We need the soft cup between a wearer's forearm stump and the hard socket of a prosthetic arm. It must cling to the skin, hold the arm on and fold with the elbow.

Datum: the inner end of the socket's cup, on its axis, measured toward the elbow. The cup is domed over its first 28 mm, 74 mm across at 30 mm, and about 79 × 77 mm at 68 mm. The elbow's axis crosses at 101 mm. The socket's rim slopes 22°, lower at the crease, where a cut-out leaves 33 mm of hard wall. Our piece stands 4 mm proud of the slope, which brings the plane of its mouth through the elbow's axis, and fills the cut-out. The limb is soft and fills what is left; its end may come no nearer than 6 mm.

A bought 6 mm locking pin must stand out of the end on the axis. Its root is a 28 mm disc, 1.5 mm thick, whose front lies 3.2 mm from the datum. A 10 mm hub joins disc and pin, and ends 0.2 mm from the datum. Arm and load pull on it with 23 N. Expect sweat and daily washing. We make 30 a year, each to measure.

Skin contact, sweat and a fold at every bend of the elbow call for silicone. It is pressed in a two-part mould that parts at the rim, and the cup is stripped off the core.

- **Outside:** it follows the socket's cup exactly, so the limb's load spreads over the whole wall.
- **Wall:** 2 mm, thin enough to fold at the crease. The cup is closed all round, with no slot to open under load.
- **End:** about 7 mm thick on the axis. This buries the pin's disc, with 2.2 mm of silicone between it and the limb. The silicone is moulded round the disc, so the 23 N pull is held by shape as well as by bond.
- **Floor:** flat inside, about 42 mm across, wider than the 28 mm disc, so the cover over the disc is even.
- **Mouth:** one plane at 22°, giving about 117 mm of length behind the elbow and 86 mm at the crease.

CAD program (CadQuery, mm):

```python
"""Liner. The origin is the middle of the wrist, with X toward the fingers, Y toward the thumb side and Z out of the back of the hand; the brief's datum lies at x = -116.6, and its distances run toward -X."""

import math
import cadquery as cq

SOCKET_ROWS = [(-242, -37, 46, -43, 40, 2.1, -1), (-185, -39.5, 44, -42, 40, 2.1, -1), (-146, -39.5, 39.5, -39.5, 39.5, 2, 0)]
SOCKET_WALL = 2.4
CUP_END = -114
CUP_DOME = 30
LINER_WALL = 2
LOCK_X = -112
LINER_FLOOR = -123.5
ELBOW = (-218, 3.5, -1)
CREASE_ANGLE = 108
RIM_TILT = 22
LOCK_PIN, UMBRELLA, UMBRELLA_HUB = 6, (28, -9.3, -7.8), (10, -4.8)


def section(x, y0, y1, z0, z1, n, mid):
    """The outline across X at x: y0 to y1 wide at height mid, z0 to z1 high. n: 2 an ellipse, 3 full, 6 nearly square."""
    y, half, edges = (y0 + y1) / 2, (y1 - y0) / 2, []
    turns = [k * math.pi / 400 for k in range(401)]
    rise = [abs(math.sin(t)) ** (2 / n) if 0 < k < 400 else 0 for k, t in enumerate(turns)]
    for high in (z1 - mid, z0 - mid):
        fine = [cq.Vector(x, y + half * math.copysign(abs(math.cos(t)) ** (2 / n), math.cos(t)), mid + high * r) for t, r in zip(turns, rise)]
        run = [0]
        for a, b in zip(fine, fine[1:]):
            run.append(run[-1] + (b - a).Length)
        points = [fine[0]]
        for k in range(1, 12):
            s = run[-1] * k / 12
            i = sum(r <= s for r in run) - 1
            points.append(fine[i] + (fine[i + 1] - fine[i]) * ((s - run[i]) / (run[i + 1] - run[i])))
        points.append(fine[-1])
        ways = [cq.Vector(0, 0, math.copysign(run[-1] / 12, way * high)) for way in (1, -1)]
        edges.append(cq.Edge.makeSpline(points, tangents=ways, parameters=[float(k) for k in range(13)], scale=False))
    return cq.Wire.assembleEdges(edges)


def rounded(s, depth):
    """Rows that close the end s over depth with a dome, from the tip inward."""
    x, y0, y1, z0, z1, n, mid = s
    y, out = (y0 + y1) / 2, []
    for f in (0.12, 0.2, 0.3, 0.4, 0.5, 0.6, 0.7, 0.8, 0.87, 0.93, 0.97, 0.99, 1):
        out.append((x + depth * (1 - math.sqrt(1 - f * f)), y + (y0 - y) * f, y + (y1 - y) * f, mid + (z0 - mid) * f, mid + (z1 - mid) * f, n, mid))
    return out


def even(rows):
    """Rows at even steps, on curves that pass through the given ones and never overshoot them: a loft through uneven sections bulges."""
    steps = [math.hypot(b[0] - a[0], max(abs(v - u) for u, v in zip(a[1:5], b[1:5]))) for a, b in zip(rows, rows[1:])]
    rates = [[(v - u) / h for u, v in zip(a, b)] for a, b, h in zip(rows, rows[1:], steps)]
    slopes = [rates[0], *([2 * p * q / (p + q) if p * q > 0 else 0 for p, q in zip(a, b)] for a, b in zip(rates, rates[1:])), rates[-1]]
    out, count = [], min(max(round(sum(steps) / 15), 20), 40)
    for i in range(count):
        s, k = i * sum(steps) / (count - 1), 0
        while k < len(steps) - 1 and s > steps[k]:
            s, k = s - steps[k], k + 1
        t, h = s / steps[k], steps[k]
        out.append([(1 + 2 * t) * (1 - t) ** 2 * a + t * (1 - t) ** 2 * h * p + t * t * (3 - 2 * t) * b + t * t * (t - 1) * h * q for a, b, p, q in zip(rows[k], rows[k + 1], slopes[k], slopes[k + 1])])
    return out


def cup(wall, past=1.0):
    """The room that lies a wall's thickness inside the domed socket, and runs past its open end."""
    rows = [*SOCKET_ROWS, (CUP_END, *SOCKET_ROWS[-1][1:])]

    def slope(k, i):
        a, b = rows[max(k - 1, 0)], rows[min(k + 1, len(rows) - 1)]
        return (b[i] - a[i]) / (b[0] - a[0])

    inner = [(r[0], *(r[i] + wall * math.hypot(1, slope(k, i)) * (1 if i % 2 else -1) for i in range(1, 5)), *r[5:]) for k, r in enumerate(rows)]
    first, last = inner[0], inner[-1]
    dome = rounded((last[0] - wall, *last[1:]), -(CUP_DOME - wall))
    laid = [(first[0] - past, *first[1:]), *inner[1:-1], *dome[::-1]]
    return cq.Workplane(obj=cq.Solid.makeLoft([section(*r) for r in even(laid)]))


LIP = cq.Plane(cq.Location(ELBOW, (1, 0, 0), -CREASE_ANGLE) * cq.Location((0, 0, 0), (0, 1, 0), RIM_TILT - 90))

# The liner with its hollow filled
liner_blank = cup(SOCKET_WALL).cut(cq.Workplane(LIP).rect(300, 300).extrude(100))

hollow = cup(SOCKET_WALL + LINER_WALL).cut(cq.Workplane("YZ", origin=(LINER_FLOOR, 0, 0)).rect(200, 200).extrude(50))

(rim, back, front), (hub, hub_top) = UMBRELLA, UMBRELLA_HUB
lock_pin = (
    cq.Workplane("YZ", origin=(LOCK_X + back, 0, 0)).circle(rim / 2).extrude(front - back)
    .union(cq.Workplane("YZ", origin=(LOCK_X + front, 0, 0)).circle(hub / 2).extrude(hub_top - front))
    .union(cq.Workplane("YZ", origin=(LOCK_X + hub_top, 0, 0)).circle(LOCK_PIN / 2).extrude(-hub_top))
)

result = liner_blank.cut(hollow).cut(lock_pin)
```
